A suit that helps people lift presses on the thigh through a bent tube. The knuckle joins that tube to a fork below the hip, so that the leg can move outward.

The swing axis, at the middle of the fork's gap, is the datum. The gap is 38 mm long, and the fork's flat web lies 12 mm above the axis. The pin is 8 mm. It runs in two bushes, 10 mm outside and 9.5 mm long, with 1 mm flanges. A return spring, 18 mm across and 13 mm long, sits on the pin, and its free leg needs something to bear on. Standing, the tube leans 5° inward; from there it swings out 30°, with a stop at each end.

The tube is 16 mm, points down, and starts within 15 mm of the axis. Its pad, 198 mm below and 110 mm inboard, pushes with 230 N along the pin. Mud and rain; 600 a year.

The pad's push runs along the pin, so it doesn't swing the arm but tries to cock it: 230 N × 227 mm = 52 N m. The bushes have to take that as a couple, so they belong as far apart as the fork allows. The head is 35.8 mm long and fills the gap. With 27.3 mm between the middles of their seats, each sees 1,900 N, or 28 MPa over the seated 8.5 mm.

The spring goes in the space between them, a 14 mm slot whose floor lies 10 mm below the axis and carries the free leg.

The head's top is cut to two shoulders. One or the other meets the fork's web at each end of the 30°.

Below, a 21 mm round holds the tube in a 16.1 mm bore, 31 mm deep, for retaining compound. The pad twists that joint with 25 N m, about 2 MPa on the bond. A 5 mm cross pin backs it up, on the tube's neutral axis.

It is milled from 6061-T6 and tumbled.

CAD program (OpenSCAD, mm):

```openscad
// Knuckle.

$fn = 96;

lead_in = 0.4;
swing_range = [0, 30];
shear_pin = 5;  // ISO 8752
fork_web = -72;
fork_lugs = [-6, 2, 40, 60];
swing_y = -84;
swing_lean = 5;
swing_bush = [10, 9.5, 15, 1];
swing_play = 0.2;
knuckle_size = 22;
knuckle_head = 18;  // below the swing axis
knuckle_length = 44;
knuckle_round = 21;
knuckle_slot = [14, 10];  // for the spring: width, floor below the axis
knuckle_bore = 16.1;
arm_pin = 23;  // below the swing axis; it lies across, on the tube's neutral axis and near its idle end
arm_start = 13;
eps = 0.01;

knuckle_width = fork_lugs[2] - fork_lugs[1] - 2 * swing_bush[3] - swing_play;

function polar(r, angle) = r * [cos(angle), sin(angle)];

// Where two lines cross; each is given by the way that it faces and its distance from the origin.
function meet(a, b) =
    polar(a[1], a[0])
    + polar((b[1] - a[1] * cos(b[0] - a[0])) / sin(b[0] - a[0]), a[0] + 90);

// A bore below z = 0, with a lead-in.
module bore(d, depth) {
    rotate_extrude()
        polygon([
            [0, eps],
            [d / 2 + lead_in, eps],
            [d / 2 + lead_in, 0],
            [d / 2, -lead_in],
            [d / 2, -depth],
            [0, -depth]
        ]);
}

// Seen from the front, x inward and y up. Its two shoulders meet the fork's web at the ends of the swing.
module knuckle_outline() {
    half = knuckle_size / 2;
    stop = fork_web - swing_y;
    walls = [
        [180, half],
        [90 + swing_range[1] - swing_lean, stop],
        [90 + swing_range[1] / 2 - swing_lean, stop - 0.7],
        [90 - swing_lean, stop],
        [0, half]
    ];
    polygon(concat(
        [[-half, -knuckle_length]],
        [for (k = [0 : len(walls) - 2]) meet(walls[k], walls[k + 1])],
        [[half, -knuckle_length]]
    ));
}

module knuckle() {
    difference() {
        rotate([0, 90, 0])
            linear_extrude(knuckle_width, center = true)
                knuckle_outline();

        // the round tube below the head
        translate([0, -knuckle_head, 0])
            rotate([90, 0, 0])
                linear_extrude(knuckle_length)
                    difference() {
                        circle(knuckle_width);
                        circle(d = knuckle_round);
                    }

        // the spring's slot
        translate([-knuckle_slot[0] / 2, -knuckle_slot[1], -knuckle_length / 2])
            cube([knuckle_slot[0], knuckle_length, knuckle_length]);

        // the swing bushes
        for (s = [1, -1])
            translate([s * knuckle_width / 2, 0, 0])
                rotate([0, s * 90, 0])
                    bore(swing_bush[0], knuckle_width / 2);

        // the arm and its pin
        translate([0, -knuckle_length, 0])
            rotate([90, 0, 0])
                bore(knuckle_bore, knuckle_length - arm_start);
        translate([0, -arm_pin, 0])
            cylinder(d = shear_pin, h = 2 * knuckle_size, center = true);
    }
}

knuckle();
```
